A hub motor's axle carries a lever, and a link from the chassis holds that lever against the motor's torque. This pin joins the two.

From the lever's outer face inward, in mm:
- Lever: aluminium, 12 thick, with a reamed 12 bore. Socket screws hold it on the axle. Once the axle's own circlip is off, wheel, axle and lever draw outward together.
- Then 0.1 of play, and the 1 mm flange of a plastic bush in the link. The bush has a 12 bore and swells a little in the wet.
- Link: 6.35 thick, then 0.1 of play.
- Room: 15 outside the lever's face, where a wheel turns, and 30 inward from that face.

Load: 520 N across the pin, reversing with every start and stop. The link swings 16 degrees either way. Water and grit reach it, and nobody will grease it. It must come out with simple tools. 40 a year.

The load is small for a 12 mm pin. It acts about 4 mm beyond the lever's face, so 520 N gives 13 MPa in bending. Wear in wet grit decides instead. I turn the pin from 420 stainless, harden it and grind it to 11.94, which leaves 0.06 mm of play for the bush to swell into.

A head 18 across and 3 thick bears on the lever's outer face and stays well clear of the wheel. At the inner end a standard 12 mm circlip holds the pin, and comes off with pliers. But the pin is 27 mm long with its head, and the wheel leaves it only 15, so it can't be drawn out in place. It must go into the lever before the lever goes on the axle. To change it, take off its circlip, free the axle and draw it outward with wheel and lever, which pulls the pin out of the link. Then loosen the lever's screws with a hex key, slide the lever off the axle and take out the pin.

Lever, flange, link and play add up to 19.55 mm. A 1 mm shim goes under the circlip and can be changed to suit the plate's real thickness. The groove therefore starts at 20.55, is 1.1 wide and 11.5 across. The same groove under the head gives the grinding wheel its run-out. Beyond the circlip 2.5 mm remain, with a 1 mm chamfer to lead the pin in.

The model, in OpenSCAD:

```openscad
// Lever pin.

$fn = 96;

LINK_T = 6.35;
PIN = 12;
BUSH_FLANGE = 1;
PLAY = 0.1;
LEVER_T = 12;
RUNNING = 0.06;
// groove for a DIN 471 circlip, 12 x 1
CLIP_GROOVE = 11.5;
CLIP_SLOT = 1.1;
PIN_END = 2.5;
PIN_HEAD = 18;
PIN_HEAD_T = 3;
SHIM = 1;  // under each circlip; it is chosen at assembly to suit the thickness of the rolled plates
LEVER_GRIP = LEVER_T + BUSH_FLANGE + LINK_T + 2 * PLAY + SHIM;

// From the tip to the head, which bears on z = 0.
module pin_profile(grip) {
    r = (PIN - RUNNING) / 2;
    tip = grip + CLIP_SLOT + PIN_END;
    polygon([
        [0, tip],
        [r - 1, tip],
        [r, tip - 1],
        [r, 0],
        [PIN_HEAD / 2, 0],
        [PIN_HEAD / 2, -PIN_HEAD_T],
        [0, -PIN_HEAD_T]
    ]);
}

module pin(grip) {
    rotate_extrude()
        difference() {
            pin_profile(grip);
            // the grinding wheel's run-out, and the circlip's groove
            for (z = [0, grip])
                translate([CLIP_GROOVE / 2, z])
                    square([PIN - CLIP_GROOVE / 2, CLIP_SLOT]);
        }
}

pin(LEVER_GRIP);
```
